- A glowing hand for a toy robot; one shape must serve both arms.
- Datum: the centre of the wrist, x outward, z up, y across, with the arm rising inward at 29 degrees.
- The arm's two halves close round the hand. Their wrist opening is an oval, 13.3 mm high and 11.3 mm wide, square to the arm.
- Inside, each half has a round socket, 3.75 mm across, on a cross axis at x = -3.9, z = 2.2. The sockets run from y = 5.7 to 8 mm on each side.
- A 5 mm LED points out along the arm. Its tip ends 2.9 mm short of the datum.
- Room: 30 mm outward from the wrist.
- Load: a child's pull of 90 N, and falls.
- 400,000 pieces a year.

The hand is lamp and handle at once, so I mould it in clear polycarbonate. A hollow runs from the wrist into the palm and takes the LED's nose. It lies across the mould's opening, so it costs one slide; without it the LED would have no room.

Two stubs of a 3.6 mm cross pin stand out to 7.7 mm on either side. The arm's halves trap them, so no screw is needed. Half of a 90 N pull, acting 1.3 mm from the palm, gives 45 x 1.3 / 4.6 = 13 MPa in the stub.

Three fingers at 5.2 mm pitch and a thumb in the middle make the hand symmetrical, so it fits left and right. The fingers reach about 23 mm out from the wrist. A stepped pocket under the palm takes out the thick plastic between fingers and thumb.

The part in FreeCAD (millimetres):

```python
"""Hand. From the wrist, as it hangs; the same for both arms."""

import math
import FreeCAD as App
import Part
from FreeCAD import Vector

DRAFT = 0.7
FAR = 45  # well past the palm's inner end
ARM_TILT = 29
HAND_PIN = -4.5
HAND_PIN_D = 3.6
HAND_PIN_Y = 7.7
PALM = [(-7, 3.9, 29, 6.3, 5.3), (-3.5, 1.9, 29, 6.4, 5.4), (-1, 0.55, 29, 6.4, 5.4), (1, -0.55, 29, 6.5, 5.5), (4, -2.2, 29, 6.7, 5.7),
        (6.5, -2.5, 29, 8, 7.8), (12, -4, 29, 6.8, 7.8),
        (16, -5.2, 15, 5.6, 7.8), (18.4, -7.3, 0, 3, 7), (18.4, -7.5, 0, 0.6, 3)]
PALM_END, PALM_CORE = -6.2, [(-6.5, 3, 0, 5.7, 3.9), (0, 0.9, 0, 3.5, 3), (10, -0.5, 0, 2, 2.2), (10, -1.3, 0, 0.8, 1)]
FINGER = [(12, -3, 25, 2.6, 1.7), (18, -4, 35, 4.2, 2.2), (19.6, -8.5, 72, 4.4, 2.2), (19.3, -13.5, 85, 3.8, 2.1), (19.1, -16.5, 88, 3.4, 2),
          (19, -18.2, 90, 2.4, 1.4), (19, -18.2, 90, 0.3, 0.2)]
FINGER_PITCH = 5.2
PALM_CUPS = [(2.5, 15.2, -4.3, 10.4), (11.2, 15.2, -1.6, 9)]  # hollows under the palm: x from and to, z, width
THUMB = [(5.4, -3.8, 90, 5.3, 2.25), (5.4, -7.5, 90, 5, 2.2), (6.4, -10.5, 90, 3.9, 2.15), (6.9, -12.5, 90, 3.2, 2.1), (7.3, -14.2, 90, 2.6, 2.05),
         (7.6, -15.4, 90, 1.8, 1.3), (7.6, -15.4, 90, 0.3, 0.2)]


def turned(point, angle, about=(0, 0)):
    """A point of a limb as it lies with the limb tilted down by angle."""
    c, s = math.cos(math.radians(angle)), math.sin(math.radians(angle))
    return about[0] + point[0] * c + point[1] * s, about[1] - point[0] * s + point[1] * c


def rounded(x0, x1, width, z, radius):
    """The outline of a rounded rectangle at height z, centred on y = 0."""
    xa, xb, y = x0 + radius, x1 - radius, width / 2 - radius
    centres = [(xb, y), (xa, y), (xa, -y), (xb, -y)]
    arcs = [Part.makeCircle(radius, Vector(cx, cy, z), Vector(0, 0, 1), 90 * i, 90 * i + 90) for i, (cx, cy) in enumerate(centres)]
    edges = []
    for a, b in zip(arcs, arcs[1:] + arcs[:1]):
        edges += [a, Part.makeLine(a.Vertexes[1].Point, b.Vertexes[0].Point)]
    return Part.Wire(edges)


def mix(a, b, share):
    return a + (b - a) * share


def corner(start, tip, end, fullness):
    """The poles of a curve that rounds the corner at tip: fullness 0.55 is a circle's, 1 nearly square."""
    return [start, mix(start, tip, fullness), mix(end, tip, fullness), end]


def curve(poles):
    bezier = Part.BezierCurve()
    bezier.setPoles(poles)
    return bezier.toShape()


def patch(rows):
    """A bicubic face over four rows of four poles."""
    surface = Part.BezierSurface()
    surface.increase(3, 3)
    for u, row in enumerate(rows, 1):
        for v, pole in enumerate(row, 1):
            surface.setPole(u, v, pole)
    return surface.toShape()


def sculpted(rings):
    """A smooth solid over rings of cubic curves; it passes through every third ring."""
    bands = [rings[k:k + 4] for k in range(0, len(rings) - 1, 3)]
    faces = [patch([ring[i] for ring in band]) for band in bands for i in range(len(rings[0]))]
    faces += [Part.Face(Part.Wire([curve(poles) for poles in ring])) for ring in (rings[0], rings[-1])]
    return Part.Solid(Part.Shell(faces))


def digit(stations, y=0.0):
    """A palm or finger of oval section."""
    rings = []
    for x, z, slope, thick, wide in stations:
        def spot(up, out):
            px, pz = turned((0, up * thick), slope, (x, z))
            return Vector(px, y + out * wide, pz)

        ways = [(1, 0), (0, 1), (-1, 0), (0, -1)]
        rings.append([corner(spot(*a), spot(a[0] + b[0], a[1] + b[1]), spot(*b), 0.55) for a, b in zip(ways, ways[1:] + ways[:1])])
    return sculpted(rings)


hand = digit(PALM)
hand = hand.fuse([digit(FINGER, k * FINGER_PITCH) for k in (-1, 0, 1)]).removeSplitter()

for x0, x1, z, width in PALM_CUPS:
    grow = (z + 12) * math.tan(math.radians(DRAFT))
    top = rounded(x0, x1, width, z, 1.8)
    bottom = rounded(x0 - grow, x1 + grow, width + 2 * grow, -12, 1.8 + grow)
    hand = hand.cut(Part.makeLoft([top, bottom], True, True))

pin_x, pin_z = turned((HAND_PIN, 0), ARM_TILT)
pin = Part.makeCylinder(HAND_PIN_D / 2, 2 * HAND_PIN_Y, Vector(pin_x, -HAND_PIN_Y, pin_z), Vector(0, 1, 0))
hand = hand.fuse([digit(THUMB), pin]).removeSplitter()

inner_end = Part.makeBox(PALM_END + FAR, 20, 20, Vector(-FAR, -10, -10))
hand = hand.cut([digit(PALM_CORE), inner_end])

result = hand
Part.show(result)
```
